Users of a laboratory shaker set speed and time with two of these, often in wet gloves, and press them to start or stop. Datum: the panel's surface, on the shaft's axis.

- Shaft: 6 mm diameter, ending 6 mm above the panel. From 1 mm upward it has a flat, 4.5 mm across shaft and flat.
- Turning takes up to 12 N mm. Pressing takes about 5 N over 0.5 mm, and the panel must not be touched.
- A raised drip rim, 18 mm across and 2.5 mm high, surrounds the shaft. Its hole is at least 10.6 mm wide above the panel's surface.
- The second knob is 60 mm away. Raised marks begin 21.5 mm from the axis.
- It must push on without tools or glue and have no play.
- Wiped with alcohol and detergent.
- 6,000 a year.

I mould it in ABS as a shallow cap, 31.5 mm across and 7.3 mm high, which is large enough for gloves and clear of the marks. Sixty ribs round the edge give grip and run along the mould's pull.

It sits 1.2 mm above the panel, so a 0.5 mm press leaves 0.7 mm. The inside is hollow, 27 mm wide and 4.8 mm deep. The drip rim stands up into this hollow, and water running off the skirt lands outside the rim. The 2.5 mm top rests on the shaft's end and passes the push straight to it.

The bore has 0.05 mm of play a side, which alone would rattle. Four small ribs, two on the round side and two on the flat, reach 0.1 mm into the shaft's outline. They crush as the knob goes on and take up the tolerance. A flared mouth guides the shaft in.

CAD program (FreeCAD, mm):

```python
"""Knob. z = 0 is its underside, 1.2 mm above the panel's surface."""

import math
import FreeCAD as App
import Part
from FreeCAD import Vector

KNOB_D = 31.5
KNOB_H = 7.3
KNOB_TOP = 2.5
KNOB_RIBS = 60
KNOB_PLAY, CRUSH, CRUSH_R = 0.05, 0.1, 0.5  # a side
ENCODER_SHAFT = 6
ENCODER_FLAT = 4.5
UP = Vector(0, 0, 1)


def knob_outside():
    r = KNOB_D / 2
    count = 3 * KNOB_RIBS
    inset = KNOB_H * math.tan(math.radians(1))
    top = UP * KNOB_H

    points = []
    for k in range(count):
        radius = r - 0.55 * (k % 3 == 0)
        angle = math.radians(120 * k / KNOB_RIBS)
        points.append(Vector(radius * math.cos(angle), radius * math.sin(angle), 0))

    # inward normal of the side that starts at each point
    normals = []
    for k in range(count):
        side = points[(k + 1) % count] - points[k]
        normals.append(Vector(-side.y, side.x, 0).normalize())

    # the draft leaves a sharp edge at each crest and a small cone in each groove
    faces, arrive, leave, arcs = [], [], [], {}
    for k, p in enumerate(points):
        before, after = normals[k - 1], normals[k]
        if k % 3 == 0:
            start = p + top + before * inset
            end = p + top + after * inset
            middle = p + top + (before + after).normalize() * inset
            arcs[k] = Part.Arc(start, middle, end).toShape()
            faces.append(Part.makeLine(p, end).revolve(p, UP, math.degrees(after.getAngle(before))))
        else:
            start = end = p + top + (before + after) * (inset / (1 + before.dot(after)))
        arrive.append(start)
        leave.append(end)

    rim = []
    for k in range(count):
        n = (k + 1) % count
        faces.append(Part.Face(Part.makePolygon([points[k], points[n], arrive[n], leave[k], points[k]])))
        if k in arcs:
            rim.append(arcs[k])
        rim.append(Part.makeLine(leave[k], arrive[n]))
    faces.append(Part.Face(Part.makePolygon(points + [points[0]])))
    faces.append(Part.Face(Part.Wire(rim)))
    body = Part.makeSolid(Part.Shell(faces))

    bevel = Part.Face(Part.makePolygon([
        Vector(r - 1.5, 0, KNOB_H),
        Vector(r + 0.5, 0, KNOB_H - 1.6),
        Vector(r + 0.5, 0, KNOB_H),
        Vector(r - 1.5, 0, KNOB_H),
    ]))
    return body.cut(bevel.revolve(Vector(0, 0, 0), UP, 360))


def knob_bore(grow, z=0):
    """For a 6 mm flatted shaft"""
    radius = ENCODER_SHAFT / 2 + grow
    flat = ENCODER_FLAT - ENCODER_SHAFT / 2 + grow
    angle = math.degrees(math.asin(flat / radius))
    arc = Part.makeCircle(radius, Vector(0, 0, z), UP, 180 - angle, 360 + angle)
    return Part.Wire([arc, Part.makeLine(arc.Vertexes[1].Point, arc.Vertexes[0].Point)])


depth, rib = KNOB_H - KNOB_TOP, CRUSH_R - CRUSH
knob = knob_outside()
knob = knob.cut(Part.makeCone(KNOB_D / 2 - 2.1, KNOB_D / 2 - 2.3, depth))
boss = Part.makeLoft([knob_bore(1.3), knob_bore(1.3 + depth * math.tan(math.radians(1)), depth)], True, True)
knob = knob.fuse(boss).removeSplitter()
knob = knob.makeFillet(0.5, [e for e in knob.Edges if all(abs(v.Z - depth) < 0.1 for v in e.Vertexes)])

# four crush ribs grip the shaft
bore = Part.Face(knob_bore(KNOB_PLAY)).extrude(UP * depth)
flat = ENCODER_FLAT - ENCODER_SHAFT / 2
places = [Vector(x, flat + rib, 0) for x in (-1.5, 1.5)]
for angle in (225, 315):
    a = math.radians(angle)
    places.append(Vector(math.cos(a), math.sin(a), 0) * (ENCODER_SHAFT / 2 + rib))
bore = bore.cut(Part.makeCompound([Part.makeCylinder(CRUSH_R, depth, p) for p in places]))
knob = knob.cut(bore)

# lead-in for the shaft
slope = 0.8 * math.tan(math.radians(35))
radius = ENCODER_SHAFT / 2 + 0.4
lead_in = Part.makeCone(radius, radius - slope, 0.8)
wedge = Part.Face(Part.makePolygon([
    Vector(-KNOB_D / 2, flat + 0.4, 0),
    Vector(-KNOB_D / 2, KNOB_D, 0),
    Vector(-KNOB_D / 2, KNOB_D, 0.8),
    Vector(-KNOB_D / 2, flat + 0.4 - slope, 0.8),
    Vector(-KNOB_D / 2, flat + 0.4, 0),
])).extrude(Vector(KNOB_D, 0, 0))
knob = knob.cut(lead_in.cut(wedge)).removeSplitter()

result = knob
Part.show(result)
```
